We need the lower half of a drone's arm clamp, 800 a year. Take x and y from the frame's centre, front toward -y.

Six 7 mm arms lie on it at 60° steps from +x, beginning at radius 76. Three M3 screws per arm pass up through it, at radius 83 on the centreline and at 105.5, 7.5 to either side. Their nuts are fixed in the plate above.

A 2 mm key must reach screw heads above this plate: 5.7 mm board screws at x ±15.25 and ±45.75, y ±15.25, and post screws at (±19.5, -82), (±65, ±31), (±27.5, 77.5).

Four skid bars hang below on M3 screws at x ±60.5, y ±44 and ±76. Small boards on 20 or 30.5 mm squares may sit at (0, -50) and (0, 58.5).

A 25 mm strap slings a load here that pulls 91 N. Arm tips take 150 N knocks at radius 304.

With all 18 nuts fixed in the other plate, this one has to give way on position, so its arm holes are 3.4 mm. It is routed from 2.5 mm carbon-epoxy sheet as a six-lobed star, the lobes ending at 116 mm to back up the arms beyond their outer screws.

A 102 x 52 mm hatch opens onto all eight board screws, whose heads reach x = 48.6. The post screws need only a key, so 5 mm holes do. The front scallop stops at 88 mm, which leaves 6 mm of plate outside the front key holes.

The load strap goes through two 34 x 5 mm slots at x = ±71.5, which end 2 mm short of the side arms' roots. It pulls on the 18 mm web between slot and hatch. Half of 91 N on that web, as a free beam 52 mm long, gives 32 MPa.

The skid screws enter press nuts in 4.2 mm holes. Tapered slots take either board pattern.

The model, in CadQuery:

```python
"""Bottom plate."""

import math
import cadquery as cq

PLATE_T = 2.5  # thickness of the sheet
EDGE = 0.3  # chamfer round the plates, and lead-in of holes
SEAT_EDGE = 0.1  # holes for arm screws and press nuts are only deburred, which leaves heads and nuts their seat
FREE_HOLE = 3.4  # lets the bottom plate meet all 18 fixed nuts of the middle plate
NUT_HOLE = 4.2
ARMS = 6
CLAMP_OUTER_X, CLAMP_SPREAD, CLAMP_INNER_X = 105.5, 15, 83
LOBE_X, LOBE_W, LOBE_R = 116, 27, 1.5
SCALLOP_REACH = 84.5  # from the middle to the bottom of a scallop
BOTTOM_FRONT = 88
HATCH_L, HATCH_W, HATCH_R = 102, 52, 2  # in the bottom plate, under the board screws
LOAD_SLOT_X, LOAD_SLOT_L, LOAD_SLOT_W = 71.5, 34, 5  # for a strap round a slung load
KEY_HOLE = 5  # lets a key reach the lower post screws
BOARD_PITCH, SMALL_BOARD_PITCH = 30.5, 20  # the 30.5 x 30.5 (M3) and 20 x 20 (M2) board standards
FRONT_MOUNT_Y, REAR_MOUNT_Y = -50, 58.5  # places for receiver and video transmitter
MOUNT_WIDE, MOUNT_NARROW = 4, 2.2  # ends of the slots that serve both board standards
FRONT_POST, SIDE_POST, REAR_POST = (19.5, -82), (65, 31), (27.5, 77.5)
BAR_PITCH = 32
LOWER_BAR = (60.5, 60)  # under the bottom plate


def turned(x, y, angle):
    a = math.radians(angle)
    return x * math.cos(a) - y * math.sin(a), x * math.sin(a) + y * math.cos(a)


def both_sides(x, y):
    return [(x, y), (-x, y)]


def four_corners(x, y):
    return [(x, y), (-x, y), (-x, -y), (x, -y)]


def bar_ends(bars):
    return [(x, y + way * BAR_PITCH / 2) for x, y in bars for way in (-1, 1)]


ARM_ANGLES = [k * 360 / ARMS for k in range(ARMS)]
ROOT_HOLES = [(CLAMP_INNER_X, 0), (CLAMP_OUTER_X, -CLAMP_SPREAD / 2), (CLAMP_OUTER_X, CLAMP_SPREAD / 2)]
CLAMP_HOLES = [turned(x, y, a) for a in ARM_ANGLES for x, y in ROOT_HOLES]
POSTS = both_sides(*FRONT_POST) + four_corners(*SIDE_POST) + both_sides(*REAR_POST)
MOUNTS = [(0, FRONT_MOUNT_Y), (0, REAR_MOUNT_Y)]
LOAD_SLOTS = both_sides(LOAD_SLOT_X, 0)
LOWER_BARS = four_corners(*LOWER_BAR)
LOWER_BAR_HOLES = bar_ends(LOWER_BARS)


def drills(points, diameter, thickness, edge=EDGE):
    """Cutters for through holes, chamfered at both mouths."""
    r = diameter / 2
    drill = (
        cq.Workplane("XZ")
        .polyline([(0, 0), (r + edge, 0), (r, edge), (r, thickness - edge), (r + edge, thickness), (0, thickness)])
        .close()
        .revolve()
    )
    return cq.Workplane("XY").pushPoints(points).eachpoint(drill.val())


def star_outline(front_reach):
    """Six square-ended lobes, joined by scallops."""
    star = cq.Workplane("XY").moveTo(LOBE_X, -LOBE_W / 2)
    for angle in ARM_ANGLES:
        between = angle + 180 / ARMS
        reach = front_reach if between == 270 else SCALLOP_REACH
        star = star.lineTo(*turned(LOBE_X, LOBE_W / 2, angle)).threePointArc(
            turned(reach, 0, between), turned(LOBE_X, -LOBE_W / 2, angle + 360 / ARMS)
        )
    return star.close()


def mount_slots(thickness):
    """Two crosses of tapered slots, each from the 20 mm to the 30.5 mm board pattern."""
    inner, outer = SMALL_BOARD_PITCH / math.sqrt(2), BOARD_PITCH / math.sqrt(2)
    taper = math.degrees(math.asin((MOUNT_WIDE - MOUNT_NARROW) / 2 / (outer - inner)))
    narrow_x, narrow_y = turned(MOUNT_NARROW / 2, 0, 90 + taper)
    wide_x, wide_y = turned(MOUNT_WIDE / 2, 0, 90 + taper)
    slot = (
        cq.Workplane("XY")
        .moveTo(inner + narrow_x, narrow_y)
        .threePointArc((inner - MOUNT_NARROW / 2, 0), (inner + narrow_x, -narrow_y))
        .lineTo(outer + wide_x, -wide_y)
        .threePointArc((outer + MOUNT_WIDE / 2, 0), (outer + wide_x, wide_y))
        .close()
        .extrude(thickness)
    )
    cross = [slot.val().rotate((0, 0, 0), (0, 0, 1), angle) for angle in (45, 135, 225, 315)]
    return cq.Workplane("XY").newObject([s.translate((x, y, 0)) for x, y in MOUNTS for s in cross])


hatch = cq.Workplane("XY").rect(HATCH_L, HATCH_W).extrude(PLATE_T).edges("|Z").fillet(HATCH_R)
load_slots = cq.Workplane("XY").pushPoints(LOAD_SLOTS).slot2D(LOAD_SLOT_L, LOAD_SLOT_W, 90).extrude(PLATE_T)

result = (
    star_outline(BOTTOM_FRONT)
    .extrude(PLATE_T)
    .edges("|Z")
    .fillet(LOBE_R)
    .cut(hatch)
    .cut(load_slots)
    .faces("|Z")
    .edges()
    .chamfer(EDGE)
    .cut(mount_slots(PLATE_T))
    .cut(drills(CLAMP_HOLES, FREE_HOLE, PLATE_T, SEAT_EDGE))
    .cut(drills(LOWER_BAR_HOLES, NUT_HOLE, PLATE_T, SEAT_EDGE))
    .cut(drills(POSTS, KEY_HOLE, PLATE_T))
)
```
